- Top and sides of a receiver's case; lets out the heat of about 90 W and comes off for repair with one screwdriver.
- Datum: x from centre, y back from the front face, z up from the shelf.
- Outside: 430 mm wide including screw heads, top at z 147.5.
- Front panel: rim at y 28, with ledges that support the cover's edge from inside.
- Frame sides: x ±211.7, tapped M3 at y 54 and 296, z 38.
- Back plate: outer face y 319.2, tapped M3 at x −30, z 140.
- Heat sink below: x −64 to 0, y 70 to 286. Mains board: x −204 to −94, y 216 to 298; no openings above it.
- Openings at most 4 mm wide.
- Living room, visible on all sides; 60,000 a year.

It carries no load, so 0.76 mm steel is enough. A progressive die makes it as an open U with a 12 mm lip at the back, and it is painted after forming.

The sides stand 2.5 mm clear of the frame. At each side screw a dimple 2.5 mm deep reaches in to the frame, so the sheet isn't pulled in and the 2.4 mm screw head stays within the 430 mm width. With one screw in the rear lip, five M3 screws hold it.

The vents are 132 slots, 42 x 3 mm, in four columns and 33 rows. They run along nearly the whole heat sink and open about 164 cm². The left column stops at x −93, just clear of the mains board. Rows at 6.5 mm pitch leave 3.5 mm webs, far wider than the sheet is thick, so the punches cut cleanly.

The model, in FreeCAD:

```python
"""Cover."""

import math

import FreeCAD as App
import Part
from FreeCAD import Vector

WIDTH, HEIGHT, DEPTH = 430, 147.5, 320
COVER_T = 0.76  # 22 gauge
BEND_R = 1.5
M3_CLEAR = 3.6
DIMPLE_D, DIMPLE_H = 8, 2.5
BACK_Y = DEPTH - COVER_T
COVER_HEM_Z, COVER_LIP = 19, 12  # the lip is at the back
COVER_SIDE_SCREWS, COVER_BACK_SCREW = [(54, 38), (296, 38)], (-30, 140)
VENTS = dict(xSpacing=48, ySpacing=6.5, xCount=4, yCount=33)
VENT_L, VENT_W = 42, 3
BRACE_GAP = 24
PANEL_DEPTH = 28
SINK_Y = 178
X, Y, Z = Vector(1, 0, 0), Vector(0, 1, 0), Vector(0, 0, 1)


def flange(t, corner, out, up, width, height, tip_r=2):
    """A square bend and its leg. corner: the middle of the line where the two outer faces would meet."""
    r, c = BEND_R + t, math.sqrt(0.5)
    along = out.cross(up)

    def at(x, y):
        return corner - along * (width / 2) + out * x + up * y

    profile = Part.Wire([
        Part.Arc(at(-r, 0), at(-r + r * c, r - r * c), at(0, r)).toShape(),
        Part.LineSegment(at(0, r), at(0, height)).toShape(),
        Part.LineSegment(at(0, height), at(-t, height)).toShape(),
        Part.LineSegment(at(-t, height), at(-t, r)).toShape(),
        Part.Arc(at(-t, r), at(-r + BEND_R * c, r - BEND_R * c), at(-r, t)).toShape(),
        Part.LineSegment(at(-r, t), at(-r, 0)).toShape(),
    ])
    leg = Part.Face(profile).extrude(along * width)
    tips = [
        e for e in leg.Edges
        if abs(e.Length - t) < 1e-4 and abs((e.CenterOfMass - corner).dot(up) - height) < 1e-4
    ]
    return leg.makeFillet(tip_r, tips)


t, r, start = COVER_T, BEND_R + COVER_T, PANEL_DEPTH + 0.2
length, middle = DEPTH - r - start, (start + DEPTH - r) / 2

cover = Part.makeBox(WIDTH - 2 * r, length, t, Vector(r - WIDTH / 2, start, HEIGHT - t))

a, b = (VENT_L - VENT_W) / 2, VENT_W / 2
slot = Part.Wire([
    Part.LineSegment(Vector(-a, -b, 0), Vector(a, -b, 0)).toShape(),
    Part.Arc(Vector(a, -b, 0), Vector(a + b, 0, 0), Vector(a, b, 0)).toShape(),
    Part.LineSegment(Vector(a, b, 0), Vector(-a, b, 0)).toShape(),
    Part.Arc(Vector(-a, b, 0), Vector(-a - b, 0, 0), Vector(-a, -b, 0)).toShape(),
])
vent = Part.Face(slot).extrude(Z * t)
vents = []
for i in range(VENTS["xCount"]):
    for j in range(VENTS["yCount"]):
        x = (i - (VENTS["xCount"] - 1) / 2) * VENTS["xSpacing"]
        y = SINK_Y + (j - (VENTS["yCount"] - 1) / 2) * VENTS["ySpacing"]
        vents.append(vent.translated(Vector(x, y, HEIGHT - t)))
cover = cover.cut(Part.makeCompound(vents))

for s in (-1, 1):
    cover = cover.fuse(flange(t, Vector(s * WIDTH / 2, middle, HEIGHT), X * s, -Z, length, HEIGHT - COVER_HEM_Z))

# The back lip is in two lengths, with a gap between them.
for a, b in ((5 - WIDTH / 2, -BRACE_GAP / 2), (BRACE_GAP / 2, WIDTH / 2 - 5)):
    cover = cover.fuse(flange(t, Vector((a + b) / 2, DEPTH, HEIGHT), Y, -Z, b - a, COVER_LIP))

for s in (-1, 1):
    inward = X * -s
    for y, z in COVER_SIDE_SCREWS:
        at = Vector(s * WIDTH / 2, y, z)
        dimple = Part.makeCone(DIMPLE_D / 2 + DIMPLE_H, DIMPLE_D / 2, DIMPLE_H, at, inward)
        hole = Part.makeCylinder(2, t + DIMPLE_H, at, inward)
        cover = cover.fuse(dimple.translated(inward * t)).cut(dimple).cut(hole)

back_hole = Part.makeCylinder(M3_CLEAR / 2, t, Vector(COVER_BACK_SCREW[0], BACK_Y, COVER_BACK_SCREW[1]), Y)
result = cover.cut(back_hole).removeSplitter()
Part.show(result)
```
